Two pins on a rising plate locate a pallet. A round one, 560 mm away along x, fixes its position. This one must only stop the pallet from turning, and must not fight errors in the distance between the pins.

- Plate: 20 mm thick, with a 12 mm reamed hole whose mouth has a 1 mm countersink.
- Pallet bush: hardened, 16 mm bore, 16 mm long, 1 mm lead-in. When seated, its lower face is 15 mm above the plate.
- Pallets arrive up to 2 mm out of place; pulling one in takes about 250 N sideways.
- With the plate down, pallet frames pass 35 mm above it.
- It enters a bush at every cycle; 30 a year.

Wear decides the material: 16MnCr5, turned, relieved on two sides, case hardened to 58 HRC and ground.

The body is 15.94 mm across, 0.06 mm under the bush. From 14 mm up, 1 mm below the seated bush, two flats leave a blade 4 mm thick along x. Across the line of the pins it fits like a round pin. Along it, the blade can shift 0.12 mm each way instead of 0.03. Flats that started at 16 mm would lose this play once the pallet is seated: the edge of the round body would be level with the start of the bore and leave only 0.03 mm, so a bush 0.12 mm off would wedge on it and stay 0.09 mm too high.

At 32 mm it stays 3 mm under passing frames. The last 8 mm taper at 15° to an 11.7 mm tip, which catches a bush up to 3 mm off. Below the taper, 8 mm of full-width land works in the bore.

A 12.03 mm shank, 18 mm long, presses into the plate up to the shoulder. The 0.8 mm fillet under the shoulder lies in the hole's countersink. At 250 N near the tip the shank sees about 44 MPa. The foot of the blade is the weakest place: pushed along x, it sees about 95 MPa, which is still little for this steel.

The model, in FreeCAD:

```python
"""Diamond pin."""

import math
import FreeCAD as App
import Part
from FreeCAD import Vector

TRANSFER = 800
LIFT_STROKE = 50
LIFT_RAISE = 20
LIFT_PAD = (40, 15)
LIFT_PIN_D = 16
DIAMOND = 4, 18, 1  # across, height and root radius of the relieved pin's flats, which start below the seated bush
PIN_FILLET = 0.8
SKID_T = 10
PALLET_Z = TRANSFER + SKID_T
LIFT_TOP = PALLET_Z - (LIFT_STROKE - LIFT_RAISE) - LIFT_PAD[1]
SIGNS = (-1, 1)


def locating_pin(d, height, shank, play):
    """Pressed in up to its shoulder on z = 0; the tip leads in at 15 degrees."""
    r, s = (d - play) / 2, d / 2 - 2 + 0.015
    lead = Part.makeCone(s - 0.5, s, 1.5, Vector(0, 0, -shank))
    stem = Part.makeCylinder(s, shank - 1.5, Vector(0, 0, 1.5 - shank))
    body = Part.makeCylinder(r, height - 8)
    tip = Part.makeCone(r, r - 8 * math.tan(math.radians(15)), 8, Vector(0, 0, height - 8))
    piece = lead.multiFuse([stem, body, tip]).removeSplitter()
    shoulder = [e for e in piece.Edges if isinstance(e.Curve, Part.Circle) and abs(e.CenterOfMass.z) < 0.1]
    return piece.makeFillet(PIN_FILLET, [min(shoulder, key=lambda e: e.Curve.Radius)])


LIFT_PIN_H = TRANSFER - 3 - LIFT_TOP


def make_round_pin():
    return locating_pin(LIFT_PIN_D, LIFT_PIN_H, 18, 0.06)


piece = make_round_pin()
across, high, root = DIAMOND
for s in SIGNS:
    x = s * (across + LIFT_PIN_D) / 2 - LIFT_PIN_D / 2
    relief = Part.makeBox(LIFT_PIN_D, 2 * LIFT_PIN_D, 2 * high, Vector(x, -LIFT_PIN_D, LIFT_PIN_H - high))
    relief = relief.makeFillet(root, [e for e in relief.Edges if e.BoundBox.YLength > LIFT_PIN_D])
    piece = piece.cut(relief)

result = piece
Part.show(result)
```
